- Bed of a small ball screw slide. It keeps two end plates and a bearing block in line, and bolts to a machine table.
- Datum: motor end, middle of the width, underside.
- End plates, 80 mm wide, meet the ends at 0 and 230 mm. Each brings four M5 screws at x = ±10 and ±30, 10 mm up, reaching 15.2 mm in.
- The bearing block stands on top, 20 mm up, with an 80 x 15 mm foot centred at 47 mm. It has M5 threads at x = ±10 and ±30, reached from below, and two 5 mm dowels at x = ±20 that stand out 4 mm.
- Table side: M6 slot nuts, 10 mm wide with a 5.8 mm neck, free to slide along.
- Side at x = -40: three more of these nuts, at 203, 213.5 and 224 mm.
- The carriage passes 24.5 mm up.
- Load: 1,470 N along the bed, 20 mm above its top, carried by the dowels.
- Dry room, fine dust. 3,000 a year.

The nuts must slide along the bed, so the slots run its whole length. That makes it an extrusion: 6063-T6, 80 x 20 mm, sawn to 230 mm and anodised. The slots have 6.2 mm mouths and are 11 mm wide inside.

Four 4.2 mm core holes come with the profile. They lie at x = ±10 and ±30, so the end screws need only M5 threads, 18 mm deep.

The block's screws pass through the same four cells. Their counterbores are 6.5 mm deep, which seats the heads on the core behind the slots and keeps them clear of the table. The heads block the table-side slots at 47 mm, so no nut slides past them: the nuts go in from both ends, before the end plates.

The dowel holes are reamed at x = ±20, over hollow cells, where the top wall is 1.8 mm thick. Less the chamfer, 1.5 mm bears: 1,470 / (2 x 5 x 1.5) = 98 MPa, which this alloy stands.

The model, in build123d:

```python
"""Base. z runs from the motor end (0) back to the tail (-BASE_LENGTH), and y up from mid-height, 10 mm above the underside."""

from build123d import *

WIDTH = 80
EDGE = 0.3  # broken edges
LEAD_IN = 0.5  # chamfer of a bore's mouth, unless another is given
CLEAR = {2.5: 2.7, 3: 3.4, 5: 5.5}
BASE_LENGTH, CELL, BASE_CORNER = 230, 20, 1.5
CELL_X = [CELL * (k - 1.5) for k in range(4)]
SLOT_MOUTH, SLOT_WIDTH, SLOT_LIP, SLOT_DEPTH, SLOT_FLOOR = 6.2, 11, 1.8, 6.1, 5.4
CORE_HOLE, DIE_RADIUS = 4.2, 0.4
BASE_THREAD = 18  # depth of M5 in each core hole
HEAD_BORE = 9.5
BLOCK_Y = 39.5
BLOCK = 15
BLOCK_MIDDLE = BLOCK_Y + BLOCK / 2
BLOCK_HEAD_DEPTH = 6.5
DOWEL = (5, 12)
DOWEL_X = 20
DOWEL_FIT = 0.01
DOWN = (Align.CENTER, Align.CENTER, Align.MAX)
SIDES = (-1, 1)


def turned(profile):
    """A solid of revolution about z from (radius, z) corners."""
    with BuildPart() as part:
        with BuildSketch(Plane.XZ):
            Polygon(*profile, align=None)
        revolve(axis=Axis.Z)
    return part.part


def bore(d, depth, lead_in=LEAD_IN):
    """A flat-bottomed hole from z = 0 downward, with a chamfered mouth."""
    return turned([(0, 0), (0, -depth), (d / 2, -depth), (d / 2, -lead_in), (d / 2 + lead_in, 0)])


def underside(z=0):
    """The plane whose normal points to -z, out of the tail end, with x kept."""
    return Plane((0, 0, z), x_dir=(1, 0, 0), z_dir=(0, 0, -1))


def base_section():
    half, floor = CELL / 2, CELL / 2 - SLOT_DEPTH
    knee = floor + (SLOT_WIDTH - SLOT_FLOOR) / 2
    flank = [(SLOT_MOUTH / 2, half + 1), (SLOT_MOUTH / 2, half - SLOT_LIP), (SLOT_WIDTH / 2, half - SLOT_LIP), (SLOT_WIDTH / 2, knee), (SLOT_FLOOR / 2, floor)]
    neck = half - SLOT_WIDTH / 2 - SLOT_LIP
    hollow = [(half - floor, SLOT_FLOOR / 2), (neck, SLOT_FLOOR / 2 + half - floor - neck), (neck, half - SLOT_LIP)]
    hollow += [(-x, y) for x, y in hollow[::-1]]
    slots = [Location((x, 0), turn) for x in CELL_X for turn in (0, 180)]
    slots += [Location((CELL_X[0], 0), 90), Location((CELL_X[-1], 0), -90)]
    with BuildSketch() as section:
        Rectangle(WIDTH, CELL)
        with Locations(*slots):
            Polygon(*[(-x, y) for x, y in flank], *flank[::-1], align=None, mode=Mode.SUBTRACT)
        with GridLocations(CELL, 0, 3, 1):
            Polygon(*hollow, *[(-x, -y) for x, y in hollow], align=None, mode=Mode.SUBTRACT)
        corners = section.vertices().filter_by(lambda v: abs(v.X) + abs(v.Y) > (WIDTH + CELL) / 2 - 0.1)
        fillet(section.vertices() - corners, DIE_RADIUS)
        fillet(section.vertices().filter_by(lambda v: abs(v.X) + abs(v.Y) > (WIDTH + CELL) / 2 - 0.1), BASE_CORNER)
        with Locations(*[(x, 0) for x in CELL_X]):
            Circle(CORE_HOLE / 2, mode=Mode.SUBTRACT)
    return section.sketch


section = base_section()
with BuildPart() as part:
    extrude(section, amount=BASE_LENGTH, dir=(0, 0, -1))
    for end in (Plane.XY, underside(-BASE_LENGTH)):
        with Locations(end), Locations(*[(x, 0) for x in CELL_X]):
            Cylinder(2.5, BASE_THREAD, align=DOWN, mode=Mode.SUBTRACT)
    with Locations(*[Location((x, -CELL / 2, -BLOCK_MIDDLE), (90, 0, 0)) for x in CELL_X]):
        CounterBoreHole(CLEAR[5] / 2, HEAD_BORE / 2, BLOCK_HEAD_DEPTH)
    with Locations(*[Location((side * DOWEL_X, CELL / 2, -BLOCK_MIDDLE), (-90, 0, 0)) for side in SIDES]):
        add(bore(DOWEL[0] + DOWEL_FIT, CELL / 2, EDGE), mode=Mode.SUBTRACT)

result = part.part
```
